Two hand-turned knobs hold down the stern of a model boat's hatch. Datum: the turning axis and the deck's flat pad, z up, in mm.
- The deck has a 4.75 hole through a boss 6.75 deep, open to a tool from below before the deck is fitted. At the pad it leaves 11.2 across for the knob.
- An O-ring, 4.5 x 1.5, lies round the stem in a recess 8.8 across and 0.9 deep. It must seal the hole and give the knob some friction.
- The hatch offers a flat land at z 2.9, centred 9.4 from the axis. A quarter turn reaches it over a ridge 0.3 high, whose outer side is a ramp of about 45 degrees; a stop 2.1 high ends the turn.
- The hatch may lie 1.4 high before it is drawn down on its gasket, and pushes up with about 10 N at each knob.
- Wet use by children; 120,000 a year.

It slides under load every time the boat is opened, so I mould it in acetal, which is slippery and needs no grease. A domed head 10.8 mm across carries a nose that reaches 11.5 mm from the axis.

The nose is 5.4 mm wide, but its underside slopes in from both flanks to a flat only 1.3 mm wide. Swung in from the side, the slope meets the hatch first and draws it down 1.6 mm; the flat then rides over the ridge and drops on the land. A hatch that lies 1.4 mm high has to go down 1.7 to pass the ridge; the ridge's own ramp gives the other 0.1.

The stem is 4.5 mm across with a little draft, and ends level with the boss. A tapping screw and a washer wider than the hole keep it in from below. The head then stands 0.25 mm off the pad, on the ring. That leaves the ring 1.15 mm of height and squeezes it by 23 per cent, enough to seal and to hold the knob where it is left.

The part in build123d (millimetres):

```python
"""Catch. z = 0 is the underside of its head, 0.25 above the deck's pad; the nose points to +y."""

import math
from build123d import *

CATCH_D, CATCH_H, CATCH_RIM, NOSE_L, NOSE_W, NOSE_Z, NOSE_T = 10.8, 5.5, 1.2, 11.5, 5.4, 2.65, 2.6
RAMP_H, RAMP_ANGLE = 1.6, 52  # under the nose, draws the hatch down on its gasket
STEM_D = 4.5
STEM_L = 7
SMALL, LARGE = 2.2, 2.9  # tapping screws ST2.2 and ST2.9
PILOT = {SMALL: 1.75, LARGE: 2.3}
DRAFT = 1
RIB_DRAFT = 0.7
FLIP = Rot(180, 0, 0)


def slope(degrees):
    return math.tan(math.radians(degrees))


def pilot(screw, depth):
    """The drafted hole for a tapping screw, from z = 0 down."""
    taper = depth * slope(RIB_DRAFT) / 2
    return Solid.make_cone(PILOT[screw] / 2 - taper, PILOT[screw] / 2 + taper, depth, Plane.XY.offset(-depth))


with BuildPart() as catch:
    with BuildSketch(Plane.XZ):
        with BuildLine():
            Polyline((0, CATCH_H), (0, -STEM_L), (STEM_D / 2 - 0.4, -STEM_L), (STEM_D / 2 - STEM_L * slope(DRAFT), 0.3 - STEM_L), (STEM_D / 2, 0), (CATCH_D / 2, 0), (CATCH_D / 2, CATCH_RIM))
            crown = (CATCH_D / 2 - (CATCH_H - CATCH_RIM), CATCH_H)
            RadiusArc((CATCH_D / 2, CATCH_RIM), crown, CATCH_RIM - CATCH_H)
            Line(crown, (0, CATCH_H))
        make_face()
    revolve(axis=Axis.Z)
    with BuildSketch(Plane.XY.offset(NOSE_Z + RAMP_H), mode=Mode.PRIVATE) as plan:
        SlotCenterPoint((0, NOSE_L / 2 - 1), (0, NOSE_L - NOSE_W / 2), NOSE_W)
    nose = extrude(plan.sketch, amount=NOSE_T - RAMP_H, taper=8, mode=Mode.PRIVATE)
    add(nose.fillet(0.7, nose.edges().group_by(Axis.Z)[-1]))
    extrude(plan.sketch, amount=-RAMP_H, taper=RAMP_ANGLE)
    with BuildSketch():  # root of the nose
        Rectangle(NOSE_W - 0.1, CATCH_D, align=(Align.CENTER, Align.MIN))
        Circle(CATCH_D / 2 - 0.05, mode=Mode.INTERSECT)
    extrude(amount=NOSE_Z + RAMP_H + 0.1)
    with Locations(Pos(0, 0, -STEM_L) * FLIP):
        add(pilot(SMALL, STEM_L + NOSE_Z), mode=Mode.SUBTRACT)

result = catch.part
```
